Four of these members stiffen the 20 mm deck plate (1240 × 1180 mm) of a mobile lifting arm, lying lengthwise under it at 250 and 560 mm either side of its centre line and welded between two cross tubes that are 40 mm high and 1120 mm apart. Castor pads are welded flat under the cross tubes and the outer members, a 430 mm square pad under the deck's middle limits the inner ones to 35 mm either side of their own line, and clips for sensor leads are held from below by M4 × 6 screws 300 mm either side of mid-length, through 2 mm of clip. Deck and members together carry 3.9 kN·m of lengthwise bending, indoors, and 400 are needed a year.

The castor pads must lie flat across both tubes, so this one is 40 mm high like its neighbours. I take 60 × 40 × 4 box tube in S235: 60 mm wide leaves 5 mm beside the middle pad. Deck and four tubes together have a section modulus of about 79 cm³ at the tubes' lower face, so 3.9 kN·m gives 50 MPa.

The tube is sawn square to 1120 mm. The 4 mm wall is thick enough to tap, so two M4 holes in the underside take the clips without nuts, which could not be reached in a closed tube. The cross tubes close both ends; a 4 mm hole in the middle of the underside lets hot air out during welding and faces away from spills.

The part in FreeCAD (millimetres):

```python
"""Long tube, along X from the middle of one end (mid-length is at x = 560), with its underside toward -Z."""

import FreeCAD as App
import Part
from FreeCAD import Vector

DECK_L = 1240
FRAME_TUBE = (60, 40, 4)  # wide, high, wall
LONG_TUBE_L = DECK_L - 2 * FRAME_TUBE[0]
LEAD_X = 300
UP = Vector(0, 0, 1)


def tapped(at, d, depth, along):
    return Part.makeCylinder(d / 2, depth, at, along)


def rounded_bar(w, h, r, length):
    bar = Part.makeBox(length, w, h, Vector(0, -w / 2, -h / 2))
    return bar.makeFillet(r, [e for e in bar.Edges if e.BoundBox.XLength > length / 2])


def box_tube(size, length, holes=()):
    """Cold-formed tube along X."""
    w, h, wall = size
    outside = rounded_bar(w, h, 2 * wall, length)
    inside = rounded_bar(w - 2 * wall, h - 2 * wall, wall, length)
    return outside.cut(inside).cut(list(holes))


def vent(size, x):
    """The hole that lets the air out of a tube while it is welded shut."""
    return [Part.makeCylinder(4 / 2, size[2], Vector(x, 0, -size[1] / 2), UP)]


holes = vent(FRAME_TUBE, LONG_TUBE_L / 2) + [
    tapped(Vector(LONG_TUBE_L / 2 + way * LEAD_X, 0, -FRAME_TUBE[1] / 2), 4, FRAME_TUBE[2], UP) for way in (-1, 1)]

result = box_tube(FRAME_TUBE, LONG_TUBE_L, holes)
Part.show(result)
```
